Design the small gear that takes the drive from a lock hub into the last planetary stage of a prosthetic hand. Take the front face of the hub as datum. Ahead of it, from 0.1 to 2.3 mm, three planets of module 0.3, 21 teeth and profile shift -0.25 run on a 4.95 mm radius; the stage needs 12 teeth here, and the next part begins at 2.4 mm.

Behind the datum the hub is 4.6 mm long, with a Ø2.8 bore that has one flat 1.1 mm from the axis. A Ø2 hole in the next carrier starts at 4.7 mm, is 1.8 mm deep, and needs centring on the same axis. The torque reaches 42 N mm at about 1,600 rpm, in grease, for a million grips. 600 are needed each year.

Gear, shank and pilot are one piece of 16MnCr5, turned, hobbed and case-hardened. The torque puts 42 N mm / (3 × 1.8 mm), about 8 N, on each planet, so strength is easy. The hard case is there for wear, since this gear meets three planets in every turn relative to them.

A profile shift of +0.25 matches the planets and keeps the centre distance standard. It also lifts the root to Ø3.0. The shank is Ø2.816, below that root, so the hob runs out over it. The teeth are 2.3 mm long and cover the planets' full width.

The shank is 0.016 mm over the hub's bore and has the matching flat: the press holds it, the flat carries the torque. The Ø1.95 pilot, 1.6 mm long, runs in the carrier's hole with 0.05 mm of play. Shank and pilot are ground after hardening.

The part in FreeCAD (millimetres):

```python
"""Sun gear."""

import math

import FreeCAD as App
import Part
from FreeCAD import Vector

LEAD_IN = 0.2  # chamfer on small turned edges
PLAY = 0.05  # running fits, off the shaft
KEY_PRESS = 0.016
SPIGOT_D = 14
UPRIGHT_T = 4.3
SIDE_Y = -21.5  # inner face of the side plate
PAD_H = 1
UPRIGHT_Y = SIDE_Y + PAD_H
SUN = (0.3, 12, 0.25)
PRESSURE_ANGLE, BACKLASH = 20, 0.03


def polar(r, angle):
    return Vector(r * math.cos(math.radians(angle)), r * math.sin(math.radians(angle)), 0)


NOSE_Y = UPRIGHT_Y + UPRIGHT_T
NOSE_LIP = 0.5
CARRIER_ROOM = 1.6
BEARING_W = 3
RING_W = 2.8
FLOAT = 0.1
CARRIER_T = 1.8
CARRIER_HUB = 0.7
DRUM_WEB = 1
DOG_H = 2.85
LOCK_DISC = 0.7
KEY_D, KEY_FLAT, SUN_PILOT_D, SUN_PILOT_L = 2.8, 1.1, 2, 1.6  # shank, its flat's distance from the axis, pilot and its length
CARRIER_Y = NOSE_Y + BEARING_W
RING_Y = CARRIER_Y + NOSE_LIP + CARRIER_ROOM
DRUM_Y = RING_Y + RING_W
PLANET_Y = CARRIER_Y + CARRIER_HUB + CARRIER_T + FLOAT
DOG_Y = DRUM_Y + DRUM_WEB + PLAY + LOCK_DISC


def gear_face(gear):
    """Involute teeth, one of them on +X."""
    module, teeth, shift = gear
    pitch_r, alpha = module * teeth / 2, math.radians(PRESSURE_ANGLE)
    base_r = pitch_r * math.cos(alpha)
    root_r = pitch_r + module * (shift - 1.25)
    tip_r = pitch_r + module * (shift + 1)
    thick = module * (math.pi / 2 + 2 * shift * math.tan(alpha)) - BACKLASH

    def half(r):
        roll = math.acos(min(base_r / r, 1))
        return math.degrees(thick / 2 / pitch_r + math.tan(alpha) - alpha - math.tan(roll) + roll)

    def flank(points):
        curve = Part.BSplineCurve()
        curve.interpolate(points)
        return curve.toShape()

    low = max(root_r, base_r)
    radii = [low + (tip_r - low) * (k / 4) ** 1.5 for k in range(5)]
    edges = []
    for k in range(teeth):
        at, step = 360 * k / teeth, 360 / teeth
        rising = [polar(r, at - half(r)) for r in radii]
        falling = [polar(r, at + half(r)) for r in radii[::-1]]
        feet = polar(root_r, at - half(low)), polar(root_r, at + half(low))
        if root_r < low:
            edges.append(Part.LineSegment(feet[0], rising[0]).toShape())
        edges.append(flank(rising))
        edges.append(Part.Arc(rising[-1], polar(tip_r, at), falling[0]).toShape())
        edges.append(flank(falling))
        if root_r < low:
            edges.append(Part.LineSegment(falling[-1], feet[1]).toShape())
        edges.append(Part.Arc(feet[1], polar(root_r, at + step / 2), polar(root_r, at + step - half(low))).toShape())
    return Part.Face(Part.Wire(edges))


def flat_cutter(flat, z0, z1):
    """What a key flat takes off the -X side of a shaft."""
    return Part.makeBox(SPIGOT_D, 2 * SPIGOT_D, z1 - z0, Vector(-flat - SPIGOT_D, -SPIGOT_D, z0))


teeth_l, shank_l = DRUM_Y - PLANET_Y, DOG_Y + DOG_H - DRUM_Y
shank_r, pilot_r = (KEY_D + KEY_PRESS) / 2, (SUN_PILOT_D - PLAY) / 2
top = shank_l + SUN_PILOT_L
shoulder = min(LEAD_IN, 0.4 * (shank_r - pilot_r))  # chamfer that leaves some of the narrow step flat

profile = Part.makePolygon([
    Vector(0, 0, 0),
    Vector(shank_r, 0, 0),
    Vector(shank_r, 0, shank_l - shoulder),
    Vector(shank_r - shoulder, 0, shank_l),
    Vector(pilot_r, 0, shank_l),
    Vector(pilot_r, 0, top - LEAD_IN),
    Vector(pilot_r - LEAD_IN, 0, top),
    Vector(0, 0, top),
    Vector(0, 0, 0),
])
shaft = Part.Face(profile).revolve(Vector(0, 0, 0), Vector(0, 0, 1), 360)
shaft = shaft.cut(flat_cutter(KEY_FLAT, 0, shank_l))

teeth = gear_face(SUN).translated(Vector(0, 0, -teeth_l)).extrude(Vector(0, 0, teeth_l))
sun = shaft.fuse(teeth).removeSplitter()

result = sun
Part.show(result)
```
